- Guides a laser cutter's lens barrel, which the operator slides up and down to focus and locks without tools.
- Datum: the barrel's axis, and the barrel's lower shoulder in its lowest position.
- The barrel is 23.94 mm in diameter and 82 mm long, with a 27 mm collar above and a wider bracket below. Its travel is 40 mm, ended by collar and bracket.
- It mounts on a flat plate, 72 mm wide, 30 mm behind the axis. The plate has M4 threads 29 mm to each side, at heights 50 and 72.
- Worst load: the nozzle strikes a tipped-up offcut with 250 N sideways, 78 mm below the datum.
- Smoke and fine dust; the head accelerates hard.
- 150 a year.

Travel fixes the height: an 82 mm barrel that moves 40 mm leaves 42 mm of sleeve. The collar lands on its top and the bracket on its underside, so no other stops are needed.

It is one block of 6061-T6, milled and anodised. The 24 mm bore gives 0.06 mm of play, which over 42 mm lets the barrel tilt by at most 1.4 mrad. The body is 36 mm wide, so 6 mm of wall remains beside the bore. In front, the same 6 mm holds the M5 thread of a knurled screw that presses on the barrel at mid-height.

Two wings, 10 mm thick, spread to the plate's full 72 mm for four M4 screws. Fillets of 6.5 mm join them to the body.

In a crash, 250 N acts 139 mm below the middle of the screws: 35 N m, or about 310 N of shear on the worst screw. Friction under 4 kN of clamp force holds about 600 N.

The model, in FreeCAD:

```python
"""Barrel sleeve, about the barrel's axis. z = 0 is the sleeve's underside, 40 mm above the datum.

BARREL_UNDER, SLEEVE_UNDER and the heights in SLEEVE_SCREWS are measured from the floor, where the datum lies at 884.
"""

import math
import FreeCAD as App
import Part
from FreeCAD import Vector

X, Z = Vector(1, 0, 0), Vector(0, 0, 1)
SIDES = (-1, 1)
CLEAR = {3: 3.4, 4: 4.5, 5: 5.5, 6: 6.6, 8: 9, 10: 11}
FOCUS_TRAVEL = 40
MOUNT = 60
HEAD_HALF = 36
HEAD_FACE = -MOUNT / 2
BARREL_D = 24
BARREL_UNDER = 884
SLEEVE_UNDER, SLEEVE_H, SLEEVE_R, SLEEVE_T = BARREL_UNDER + FOCUS_TRAVEL, 42, 18, 10
SLEEVE_SCREWS = [(k * 29, SLEEVE_UNDER + z) for k in SIDES for z in (10, 32)]


def outline(corners):
    """A face through corners (x, y, radius)."""
    ends = []
    for before, corner, after in zip(corners[-1:] + corners[:-1], corners, corners[1:] + corners[:1]):
        p, radius = Vector(corner[0], corner[1], 0), corner[2]
        a = (Vector(before[0], before[1], 0) - p).normalize()
        b = (Vector(after[0], after[1], 0) - p).normalize()
        half = a.getAngle(b) / 2
        run = radius / math.tan(half)
        middle = p + (a + b).normalize() * (radius / math.sin(half) - radius)
        ends.append((p + a * run, middle, p + b * run))
    edges = []
    for (start, middle, end), following in zip(ends, ends[1:] + ends[:1]):
        edges.append(Part.Arc(start, middle, end).toShape())
        edges.append(Part.LineSegment(end, following[0]).toShape())
    return Part.Face(Part.Wire(edges))


def rods(points, along, d, length):
    return [Part.makeCylinder(d / 2, length, Vector(*p), along) for p in points]


wing = HEAD_FACE + SLEEVE_T
sleeve = outline([
    (HEAD_FACE, -HEAD_HALF, 1),
    (wing, -HEAD_HALF, 1),
    (wing, -SLEEVE_R, 6.5),
    (SLEEVE_R, -SLEEVE_R, 12),
    (SLEEVE_R, SLEEVE_R, 12),
    (wing, SLEEVE_R, 6.5),
    (wing, HEAD_HALF, 1),
    (HEAD_FACE, HEAD_HALF, 1),
]).extrude(Z * SLEEVE_H)

holes = rods([(0, 0, 0)], Z, BARREL_D, SLEEVE_H)
holes += rods([(HEAD_FACE, y, z - SLEEVE_UNDER) for y, z in SLEEVE_SCREWS], X, CLEAR[4], SLEEVE_T)
holes += rods([(0, 0, SLEEVE_H / 2)], X, 5, SLEEVE_R)
for hole in holes:
    sleeve = sleeve.cut(hole)

result = sleeve.removeSplitter()
Part.show(result)
```
